When a robot's turntable stands at zero, a mark on it has to line up with a fixed mark on the base, so that a fitter can see it by eye. Design the moving one. Its seat is an upright milled face on the turntable's rim, looking backward. Two M4 threads stand 10 mm apart, 19 mm above the turntable's underside. The fixed mark is an upright plate, 24 mm wide, whose front is 22 mm behind the seat and whose top is 3 mm above the underside. The moving mark swings past it and must never touch. Nothing loads it but a careless hand. Oil and dust are about. 300 a year.

Two marks of equal width are easy to compare, because both pairs of edges must line up. This one is therefore 24 mm wide, like the fixed plate. It hangs 15 mm below the turntable's underside, so the two overlap by 18 mm in height.

The upper part is a 4 mm tongue for the two M4 screws. Below it the section thickens to 12 mm, which brings the edges closer to the fixed plate and still leaves 10 mm between them. A bent sheet could not give this change of thickness, so the piece is milled from S235 flat bar with its profile cut from the side. The inner corner has a 3.5 mm radius and the lower corners 5 mm. Tumbling takes off the burrs, and blackening protects it without building up on the edges that are read.

CAD program (build123d, mm):

```python
"""Table pointer. The moving J1 zero mark; its seat is x = 0, and z = 0 lies 15 above the turntable's underside."""

import math
from typing import NamedTuple
from build123d import *

STOCK = 3  # on cast faces that are machined
LEAD = 0.6  # lead-in chamfer of seats and spigots
PITCH = {2: 0.4, 3: 0.5, 4: 0.7, 5: 0.8, 6: 1, 8: 1.25, 10: 1.5, 12: 1.75, 16: 2}  # ISO coarse threads
CLEAR = {2: 2.4, 3: 3.4, 4: 4.5, 5: 5.5, 6: 6.6, 8: 9, 10: 11, 16: 18}
DRILL_POINT = 140
X = Vector(1, 0, 0)
Y = Vector(0, 1, 0)
CUT = Mode.SUBTRACT


def facing(normal, x=0.0, y=0.0, z=0.0):
    """The plane through (x, y, z) that looks along normal. Its own x is X, or Y where it looks along X."""
    return Plane((x, y, z), x_dir=Y if abs(normal.X) > 0.9 else X, z_dir=normal)


def side(y):
    """The plane of a side view at y: its x is X, its y is Z, and it looks toward -Y."""
    return facing(-Y, y=y)


class Holes(NamedTuple):
    """Holes that go into a face. kind: drill, tap, ream, or seat (a bored fit with its lead-in)."""
    face: Plane
    spots: list
    d: float
    depth: float
    kind: str = "drill"
    through: bool = False
    sink: tuple = ()  # counterbore: diameter, depth
    fine: float = 0  # pitch of a fine thread

    @property
    def pitch(self):
        return self.fine or PITCH[self.d]

    @property
    def core(self):
        """The drill that goes first."""
        return round(self.d - self.pitch, 2) if self.kind == "tap" else self.d - 0.2 if self.kind == "ream" else self.d

    @property
    def drilled(self):
        """The depth of that drill's full diameter."""
        return self.depth + (0 if self.through else 2.5 * self.pitch if self.kind == "tap" else 1 if self.kind == "ream" else 0)

    def places(self, lift=0.0):
        """Where the screws or pins stand, lift above the face."""
        return [self.face.location * Pos(u, v, lift - (self.sink[1] if self.sink else 0)) for u, v in self.spots]


class Flat(NamedTuple):
    """A machined face: all that stands above it within width x length is taken off, to the given height."""
    face: Plane
    width: float
    length: float
    height: float = STOCK + 3
    radius: float = 0  # corners of a pocket; 0 where the cutter runs out


def half_section(profile, plane=Plane.XY):
    """The face to revolve about the plane's z, from (diameter, z) corners."""
    return Face(Wire.make_polygon([plane.from_local_coords((d / 2, 0, z)) for d, z in profile]))


def machine(*features):
    """Cuts flats, seats and holes into the part that is being built."""
    for f in features:
        if isinstance(f, Flat):
            extrude(slab(f.face, f.width, f.length, f.radius), amount=f.height, mode=CUT)
            continue
        over = STOCK if f.sink else 0
        mouth = [(f.d + 2 * LEAD, 0), (f.d, -LEAD)] if f.kind == "seat" else [(f.sink[0], over), (f.sink[0], -f.sink[1]), (f.d, -f.sink[1])] if f.sink else [(f.d, 0)]
        floor = [(f.d, -f.depth)]
        if f.through or f.kind == "seat":
            floor += [(0, -f.depth)]
        else:
            floor += [(f.core, -f.depth), (f.core, -f.drilled)] * (f.kind != "drill")
            floor += [(0, -f.drilled - f.core / 2 / math.tan(math.radians(DRILL_POINT / 2)))]
        tool = Solid.revolve(half_section([(0, over), *mouth, *floor]), 360, Axis.Z)
        add([tool.moved(f.face.location * Pos(u, v)) for u, v in f.spots], mode=CUT)


def slab(plane, width, length, radius=0.0, x=0.0, y=0.0):
    """A rectangle on the plane, with round corners if a radius is given."""
    with BuildSketch(plane) as sketch:
        with Locations((x, y)):
            RectangleRounded(width, length, radius) if radius else Rectangle(width, length)
    return sketch.sketch


def figure(plane, points):
    """An outline on the plane from corners (x, y) or (x, y, radius), given anticlockwise."""
    with BuildSketch(plane) as sketch:
        Polygon(*[p[:2] for p in points], align=None)
        for p in points:
            if len(p) > 2:
                fillet(sketch.vertices().sort_by_distance((*p[:2], 0))[0], p[2])
    return sketch.sketch


POINTER_W = 24
TABLE_D = 228
POINTER_PAD = facing(-X, -TABLE_D / 2 - 1, 0, 15)
POINTER_TAPS = Holes(POINTER_PAD, [(-5, -4), (5, -4)], 4, 8, "tap")
VANE = [(-12, -30, 5), (0, -30, 5), (0, 10), (-4, 10), (-4, -4, 3.5), (-12, -4)]
VANE_HOLES = Holes(facing(-X, VANE[3][0]), POINTER_TAPS.spots, CLEAR[4], -VANE[3][0], through=True)

with BuildPart() as vane:
    extrude(figure(side(POINTER_W / 2), VANE), amount=POINTER_W)
    machine(VANE_HOLES)

result = vane.part
```
